Two ball bearings, 10 x 26 x 8 mm, sit one on the other in an upright bore and carry a lead screw that lifts cutting torches. The screw's downward load goes into the seat below them. When a torch is driven on to the plate, up to 500 N pushes the bearings upward, and this part must hold them down by their outer rings. The rings stand 0.2 mm above the surrounding aluminium face, which is 60 mm wide. That face has two M4 threads, 9 mm deep, 21 mm either side of the screw's axis. A lock nut, 18.5 mm across its corners, turns with the screw directly above the inner rings. It is dry inside a closed housing. Output is 60 a year.

The part must touch the outer ring and nothing that turns. A flat plate with a 23 mm hole does that: it overlaps the 26 mm ring by 1.5 mm all round and clears the lock nut's corners by more than 2 mm.

It is laser-cut from 3 mm S235, tumbled and blackened. Steel bears on the hard ring better than aluminium would over so narrow an edge.

Because the rings stand 0.2 mm proud, the plate meets them before it meets the face around them, so the bearings cannot rattle.

The outline is 36 x 56 mm with 8 mm corners. It fits within the 60 mm face and leaves metal outside both screw holes. The two M4 x 10 screws enter by nearly 7 mm and share the 500 N at 250 N each.

CAD program (FreeCAD, mm):

```python
"""Bearing retainer."""

import FreeCAD as App
import Part
from FreeCAD import Vector

UP = Vector(0, 0, 1)
CLEAR = {3: 3.4, 4: 4.5, 5: 5.5, 6: 6.6, 8: 9, 10: 11, 12: 13.5}


def both(half, middle=0):
    return (middle - half, middle + half)


RETAINER_T = 3
RETAINER_SCREW_Y = both(21)


def drill(shape, d, points, way, depth):
    """Cut a cylinder from each point along way."""
    return shape.cut([Part.makeCylinder(d / 2, depth, p, way) for p in points])


retainer = Part.makeBox(36, 56, RETAINER_T, Vector(-18, -28, 0))
corners = [
    e for e in retainer.Edges
    if e.BoundBox.ZLength > RETAINER_T / 2
]
retainer = retainer.makeFillet(8, corners)
retainer = drill(retainer, 23, [Vector(0, 0, 0)], UP, RETAINER_T)
retainer = drill(retainer, CLEAR[4], [Vector(0, y, 0) for y in RETAINER_SCREW_Y], UP, RETAINER_T)

result = retainer
Part.show(result)
```
